The sheet wanted here closes the magnetic circuit round a twelve-tooth servo stator, 38 mm long. Dimensions are in mm from the motor's axis.

Inside it is a star of teeth, each 6 wide, at 30° pitch from 15°. They end at radius 33.3 with 0.5 corner radii. The coils are already on the teeth, and their formers reach radius 31.9 along the stack and 33.4 at the pin bosses beyond its rear end, so this ring goes on last, lengthwise from the front. It may be heated to 150 °C. Afterwards it must hold the teeth without play.

Outside it is an aluminium housing bored to 74.0, which is heated and must still grip at 100 °C. A 2.5 pin at y = 10 comes in from the -x side and ends at x = -34. It must be able to carry the peak torque of 3.82 N m.

The stack has to be handled as one piece. Output is 20,000 motors a year.

The ring carries alternating flux, so it is stamped from 0.5 mm M400-50A, 76 sheets to a stack.

Each tooth's flux splits in two, so the ring needs at least half a tooth, 3 mm. Behind the tooth ends at least 3.6 mm is left, except at the weld grooves and the pin's notch.

The notch floors lie at 33.285, which is 0.03 mm tight across the diameter. At 150 °C the ring is 0.1 mm wider and drops over the teeth. The notches are 6.06 mm wide, so only the tooth ends are tight. The inner flats at radius 32 clear the coil formers along the stack.

The outside is 74.1 mm, 0.1 over the housing's bore. Heating by 80 K costs 0.07 mm of that. A notch 2.6 mm wide takes the pin.

Six half-round grooves in the rim take weld seams that hold the stack together below the outside diameter. They lie on the middle of teeth, where the flux divides.

The model, in CadQuery:

```python
"""Yoke lamination. The ring that closes the flux; its notches take the ends of the teeth."""

from math import cos, radians, sin
import cadquery as cq

SIZE = 80
HALF = SIZE / 2
FRAME_BORE = 74
STATOR_PIN = (2.5, 6)
STATOR_PIN_Y = 10
STATOR_PIN_PLAY = 0.1
TEETH, FIRST_TOOTH = 12, 15
LAMINATION = 0.5
SHRINK_FIT = 0.1
STAR_FIT, STAR_PLAY = 0.03, 0.06  # tight on the teeth's ends only: at 150 C the yoke is 0.1 wider, and drops over them
TOOTH_WIDE = 6
YOKE_AT = 32
TOOTH_END = 33.3
TOOTH_R = 0.5
WELD_GROOVES, WELD_GROOVE_D = 6, 1.6


def polar(radius, angle):
    return radius * cos(radians(angle)), radius * sin(radians(angle))


def pattern(diameter, count, start):
    return [polar(diameter / 2, start + 360 * k / count) for k in range(count)]


def tooth_end(root, play=0, fit=0):
    """One tooth's end, pointing along +x from its root; play widens it and fit shortens it to the yoke's notch."""
    return (
        cq.Workplane("XY")
        .box(TOOTH_END - fit / 2 - root, TOOTH_WIDE + play, LAMINATION, centered=(False, True, False))
        .edges("|Z and >X")
        .fillet(TOOTH_R)
        .val()
    )


# the bore's flats face the teeth, its corners lie midway between them
YOKE_CORNERS = pattern(2 * YOKE_AT / cos(radians(180 / TEETH)), TEETH, FIRST_TOOTH + 180 / TEETH)
WELD_PLACES = pattern(FRAME_BORE, WELD_GROOVES, FIRST_TOOTH)

NOTCH_ROOT = YOKE_AT - 1  # inside the bore, so that the notches open into it
notch = tooth_end(NOTCH_ROOT, STAR_PLAY, STAR_FIT)
notches = (
    cq.Workplane("XY")
    .polarArray(NOTCH_ROOT, FIRST_TOOTH, 360, TEETH)
    .eachpoint(lambda loc: notch.moved(loc))
)

weld_grooves = cq.Workplane("XY").pushPoints(WELD_PLACES).circle(WELD_GROOVE_D / 2).extrude(LAMINATION)

KEY_NOTCH_END = STATOR_PIN[1] + STATOR_PIN_PLAY - HALF
key_notch = (
    cq.Workplane("XY", origin=(-FRAME_BORE / 2, STATOR_PIN_Y, 0))
    .box(KEY_NOTCH_END + FRAME_BORE / 2, STATOR_PIN[0] + STATOR_PIN_PLAY, LAMINATION, centered=(False, True, False))
    .edges("|Z")
    .fillet(0.3)
)

result = (
    cq.Workplane("XY")
    .circle((FRAME_BORE + SHRINK_FIT) / 2)
    .polyline(YOKE_CORNERS)
    .close()
    .extrude(LAMINATION)
    .cut(notches)
    .cut(weld_grooves)
    .cut(key_notch)
)
```
